The moving head of our dispensing robot needs a white cover against glue and fingers. You're doing its front and right side as one piece; a flat left side and a folded top with back are separate pieces that join yours.

From the middle of the front's lower edge, measuring back and up: the head's plate has edges at ±48.2 with M3 threads 80 back, and 7, 133 and 197 up. The cover's sides pass through slots in the carriage from ±47.5 to ±52.5, which end 95 back. Inside, a brake comes to 14 mm behind the front. At the top of its travel the glue valve rises 7 mm above the front's lower edge, 3 mm behind the front's outer face, and the needle valve on its air fitting passes 1.9 mm before that face. A motor reaches 138 back between 197 and 253 up.

Behind and below that motor is the fixed beam with a cable chain on top: keep out of everything more than 103 back and less than 181 up. The head moves at 600 mm/s, so it should be light and mustn't rattle. It comes off for service. Quantity is 400 a year.

A thin skin with one visible corner on each side calls for bent sheet. I use 1.5 mm DC01, cut by laser, bent with 6 mm inner radii, and painted after the other pieces are welded on.

The front is 100 mm wide and 259 mm high. Its lower edge is plain, without a hem, since the skin leaves only 1.5 mm to the glue valve behind it and 1.9 mm to the needle valve before it. The right side runs 142 mm back at the top, to cover the motor. Below 189 mm it stops at 93 mm, which leaves 2 mm to the end of the carriage's slot, 10 mm to the beam behind and 8 mm above the cable chain's room.

The left side can't be part of the same bend: in a U deeper than it is wide, the first leg meets the tool before the second is closed. So the left edge is only a 24 mm return. It still gives a rounded front corner, and puts the weld on a flat face, where it can be ground flush.

The side's inner face lies 0.3 mm from the plate's edge, so three M3 screws draw it tight without bending it much.

CAD program (build123d, mm):

```python
"""Hood. Front and right side, from the middle of the front's lower edge."""

from build123d import *

X = Vector(1, 0, 0)
CLEAR = {3: 3.4, 4: 4.5, 5: 5.5, 6: 6.6}
COUNTERBORE = {3: 6, 4: 8, 5: 9.5, 6: 11}
PLATE_T = 8  # the head's plate
HEAD_Y = 390
HOOD_W, HOOD_T, HOOD_R, HOOD_Y, HOOD_Z = 100, 1.5, 6, (314, 407, 456), (394, 583, 653)
HOOD_SCREW_Z = (401, 527, 591)
HOOD_RETURN = 24


def mid(span):
    return (span[0] + span[1]) / 2


def block(x, y, z, mode=Mode.ADD):
    """A box between the two values of each of x, y and z."""
    with Locations((mid(x), mid(y), mid(z))):
        Box(*(abs(b - a) for a, b in (x, y, z)), mode=mode)


def outline(points, mode=Mode.ADD):
    """A polygon in a sketch, whichever way round its points go."""
    area = sum(p[0] * q[1] - q[0] * p[1] for p, q in zip(points, [*points[1:], points[0]]))
    Polygon(*(points if area > 0 else points[::-1]), align=None, mode=mode)


def turned(points, mode=Mode.ADD):
    """Revolves the profile of (diameter, z) points about Z."""
    with BuildSketch(Plane.XZ) as profile:
        outline([(d / 2, z) for d, z in points])
    revolve(profile.sketch, Axis.Z, mode=mode)


def holes(places, way, d, depth, blind=False, bore=None, sink=None, thread=None, reamed=False, flat=False):
    """Drilled holes that enter at places along way. A blind one ends in the drill's point, unless it is flat. bore: (diameter, depth) of a counterbore; sink: a countersink's diameter; thread: (size, pitch, depth)."""
    steps = [step for step in (bore, thread and thread[::2]) if step]
    if not thread or thread[2] < depth:
        steps.append((d, depth))
    wall, z = [], 0
    for size, to in steps:
        wall += [(size, z), (size, to)]
        z = to
    if sink:
        wall[:1] = [(sink, 0), (wall[0][0], (sink - wall[0][0]) / 2)]
    with BuildPart() as drill:
        turned([(0, 0), *wall, (0, depth + 0.3 * d * (blind and not flat))])
    with Locations(*(Plane(p, z_dir=way) for p in places)):
        add(drill.part, mode=Mode.SUBTRACT)


def clearance(places, way, m, depth, sunk=0, flush=False):
    holes(places, way, CLEAR[m], depth, bore=(COUNTERBORE[m], sunk) if sunk else None, sink=2.24 * m if flush else None)


def bent(points, t, r):
    """The section of a strip, t thick, whose outside runs through points and turns left, with bends of inner radius r."""
    with BuildSketch() as section:
        with BuildLine():
            strip = FilletPolyline(*points, radius=r + t)
            offset(amount=t, side=Side.LEFT)
        make_face()
    return section.sketch


def hood_screws(s):
    return [(s * HOOD_W / 2, HEAD_Y + PLATE_T / 2 - HOOD_Y[0], z - HOOD_Z[0]) for z in HOOD_SCREW_Z]


HOOD_SIDE, HOOD_L, HOOD_STEP, HOOD_H = HOOD_Y[1] - HOOD_Y[0], HOOD_Y[2] - HOOD_Y[0], HOOD_Z[1] - HOOD_Z[0], HOOD_Z[2] - HOOD_Z[0]

w = HOOD_W / 2
with BuildPart() as part:
    extrude(bent([(-w, HOOD_RETURN), (-w, 0), (w, 0), (w, HOOD_L)], HOOD_T, HOOD_R), HOOD_H)
    block((-w, w), (HOOD_SIDE, HOOD_L), (0, HOOD_STEP), Mode.SUBTRACT)
    clearance(hood_screws(1), -X, 3, HOOD_T)

result = part.part
```
